Two keys, on opposite sides of a piston, stop the rod of an electric cylinder from turning while a ball screw drives it. Radii are from the cylinder's axis.
- Piston: each key sits in a round-ended pocket 24.1 × 8.1 mm with its floor at radius 13. It must stay there while the barrel is slid on.
- Barrel: bore 32, aluminium, with a keyway 8 wide for each key. The keyway's bottom is at radius 18 and its corners are R0.4.
- Rod twist: 0.5° each way at most when new.
- Load: the screw's 0.16 N m at 300 N of thrust, either way.
- Motion: 100 mm strokes at up to 150 mm/s, greased once for life.
- 0 to 40 °C, indoors.
- 3,000 keys a year.

Twist decides the fit and sliding decides the material: acetal runs well on greased aluminium.

The upper part is 7.9 wide in the 8 mm keyway. A 0.5 chamfer clears the keyway's corners, so the key touches up to radius 17.4, and twist is 0.05 / 17.4 rad = 0.16° each way. If one key took all the torque, it would carry 0.16 / 0.0164 = 10 N on about 16 × 1.9 mm of flank, or 0.3 MPa.

The foot is 8.2 wide, a 0.1 press in its pocket. It is only 2.2 high, because at that width it must stay below the barrel's bore.

I mould the key and then mill its sliding faces. Acetal shrinks about 2 %, which is 0.16 mm on this width, and the scatter in that would use up much of the 0.05 clearance. A core from below, 2.4 deep with 3° draft, leaves about 2.5 mm of wall at the sides and top, so the key cools evenly.

The model, in build123d:

```python
"""Guide key. Z = 0 is the pocket's floor, at radius 13; Z points outward from the cylinder's axis and Y runs along it."""

from build123d import *

EDGE = 0.5
KEYWAY_W = 8
KEYWAY_R = 18
GUIDE_RUN = 16
GUIDE_FLOOR = 13
GUIDE_PLAY = 0.1
GUIDE_CORE = 2.4
FOOT_W = 8.2
FOOT_H = 2.2
GUIDE_W, GUIDE_H = KEYWAY_W - GUIDE_PLAY, KEYWAY_R - GUIDE_FLOOR - GUIDE_PLAY


def slot(length, width, place):
    """An oblong along the Y of its place."""
    with BuildSketch(place) as sketch:
        SlotOverall(length, width, rotation=90)
    return sketch.sketch


def guide_section(width, place=Plane.XY):
    return slot(GUIDE_RUN + width, width, place)


stock = 0

with BuildPart() as part:
    extrude(guide_section(FOOT_W), FOOT_H)
    extrude(guide_section(GUIDE_W + 2 * stock, Plane.XY.offset(FOOT_H)), GUIDE_H - FOOT_H + stock)
    chamfer(part.faces().sort_by(Axis.Z)[-1].edges(), EDGE + 2 * stock)
    extrude(guide_section(FOOT_W - 5), GUIDE_CORE, taper=3, mode=Mode.SUBTRACT)

result = part.part
```
